- 200 a year, four to each drone. Each carries one rotor out from the central hub.
- Datum: aircraft axis; r outward.
- Hub: a round socket of 25.1 mm bore from r = 21 to 70. M4 bolts cross it parallel to the thrust, at r = 31 and 64.
- Motor mount: a 25.1 mm bore from r = 276 to a stop at r = 310. A 4 mm spring pin crosses it at r = 290, also parallel to the thrust.
- Rotor axis at r = 304. Peak thrust 59 N, parallel to the aircraft axis; peak motor torque 1.7 N m.
- A plastic fairing with a 25.4 mm bore is bonded round it. Wires and cooling air pass outside.
- Outdoor use, with damp air flowing past.

Both sockets are round and of one bore, so a plain tube does the job. I saw 25 x 1 mm 6061-T6 tube to 289 mm, which fills the length from the hub's floor to the mount's stop.

Bending is worst at the outer hub bolt, where the hole cuts the most stressed fibres. There 59 N x 240 mm is 14.2 N m. With the two hole edges taken out, the section modulus is 331 mm³, so the stress is 43 MPa, far below the alloy's yield of about 240 MPa.

The cross holes are drilled in a jig at 10, 43 and 269 mm from the inner end, so that all three lie in one plane and the rotor points straight forward. The first two are 4.5 mm, to clear the M4 bolts. The third is 4 mm, to suit the spring pin. Anodising guards against damp.

The part in build123d (millimetres):

```python
"""Pylon spar. x runs outward from its inner end, which lies at r = 21; y is parallel to the thrust."""

import math
from build123d import *

ROTOR_OFFSET = 215
ROTOR_R = ROTOR_OFFSET * math.sqrt(2)
SPAR_D = 25
SPAR_WALL = 1
SOCKET_R = 21
SPAR_BOLTS = (31, 64)
MOUNT_STOP = 6
MOUNT_PIN = -14
SPAR_L = round(ROTOR_R + MOUNT_STOP - SOCKET_R)
CLEAR = {2.5: 2.9, 3: 3.4, 4: 4.5}
SPRING_PIN_D = 4  # nominal diameter: that of the drilled hole


def rod(d, point, way, length):
    return Solid.make_cylinder(d / 2, length, Plane(origin=point, z_dir=way))


SPAR_HOLES = [*((r - SOCKET_R, CLEAR[4]) for r in SPAR_BOLTS), (SPAR_L - MOUNT_STOP + MOUNT_PIN, SPRING_PIN_D)]
d = SPAR_D
wall = SPAR_WALL
length = SPAR_L
holes = SPAR_HOLES

with BuildPart() as piece:
    with BuildSketch(Plane.YZ):
        Circle(d / 2)
        Circle(d / 2 - wall, mode=Mode.SUBTRACT)
    extrude(amount=length)
    add([rod(size, (x, -d, 0), (0, 1, 0), 2 * d) for x, size in holes], mode=Mode.SUBTRACT)

result = piece.part
```
